The sprung drive wheels of an indoor robot slide up and down on upright rods, two to a wheel. Design the rod.

- It stands between a 6 mm bottom plate and a 4 mm deck, whose faces are 134 mm apart.
- Plate: reamed hole 9 H7 with a 0.4 mm chamfer on top. Deck: 6.6 mm hole. Both are reached from outside.
- A linear ball bushing, 12 mm bore and 57 mm long, runs on it, ±15 mm, at every unevenness of the floor.
- A coil spring of 15 mm inside diameter surrounds it.
- Worst load: 270 N at the wheel, 44 mm to the side, together with 9 N m of motor torque; allow 10 N m of bending on each rod.
- The rods of a pair must stand parallel. Lint and some damp.
- Yearly need: 4,000.

Balls running on soft steel would dent it, so the rod is induction-hardened and ground 12 mm shaft, bought as bar. Its core stays soft, which lets both ends take an M6 thread. Left bare, the balls' tracks would rust in the damp, so the bar is ordered hard-chromed, with 12 mm as its size over the chrome. The ends are turned and tapped after plating, which leaves them bare; no ball runs there, and the spigot goes in greased.

The reamed hole should locate the rod, not the screw. The foot therefore has a turned spigot, 8.98 mm across and 3.5 mm long. It ends 2.5 mm short of the plate's underside, so a screw with a thick washer pulls the shoulder hard onto the plate and stands the rod square. The head is flat: the deck's larger hole lets it settle where the foot puts it before it is tightened. Over all, the rod is 134 + 3.5 = 137.5 mm.

Bending is at most 10 N m / 170 mm³ = 59 MPa in the solid middle. The tapped ends carry much less of it. Small chamfers lead the rod into plate and bushing.

The model, in FreeCAD:

```python
"""Guide rod. A spigot locates its foot, and its shoulder stands it square on the plate; its head is flat."""

import FreeCAD as App
import Part
from FreeCAD import Vector

PLATE_Z = 30
PLATE_T = 6
PLATE_TOP = PLATE_Z + PLATE_T
DECK_Z = 170
PILLAR_THREAD = 16
ROD_D = 12  # hardened, ground and hard-chromed bar, measured over the chrome
ROD_PLAY = 0.01
SPIGOT_D = 9
SPIGOT_L = 3.5
SPIGOT_PLAY = 0.02
LEAD_IN = 0.4


def turned(points):
    """A closed (radius, z) profile revolved about the Z axis."""
    points = [Vector(r, 0, z) for r, z in points]
    face = Part.Face(Part.makePolygon(points + points[:1]))
    return face.revolve(Vector(0, 0, 0), Vector(0, 0, 1), 360)


def pillar(d, length, thread=PILLAR_THREAD):
    """A turned post with an M6 thread in each end."""
    depths = [(3.3, 0), (3, 0.3), (3, thread), (2.5, thread), (2.5, thread + 3), (0, thread + 4)]
    outside = [(d / 2 - 0.5, 0), (d / 2, 0.5), (d / 2, length - 0.5), (d / 2 - 0.5, length)]
    return turned(depths[::-1] + outside + [(r, length - depth) for r, depth in depths])


ROD_L = DECK_Z - PLATE_TOP + SPIGOT_L

spigot, rod = (SPIGOT_D - SPIGOT_PLAY) / 2, (ROD_D - ROD_PLAY) / 2
foot = turned([
    (spigot - 0.5, 0),
    (ROD_D, 0),
    (ROD_D, SPIGOT_L + LEAD_IN),
    (rod, SPIGOT_L + LEAD_IN),
    (rod - LEAD_IN, SPIGOT_L),
    (spigot, SPIGOT_L),
    (spigot, 0.5),
])

result = pillar(ROD_D - ROD_PLAY, ROD_L).cut(foot).removeSplitter()
Part.show(result)
```
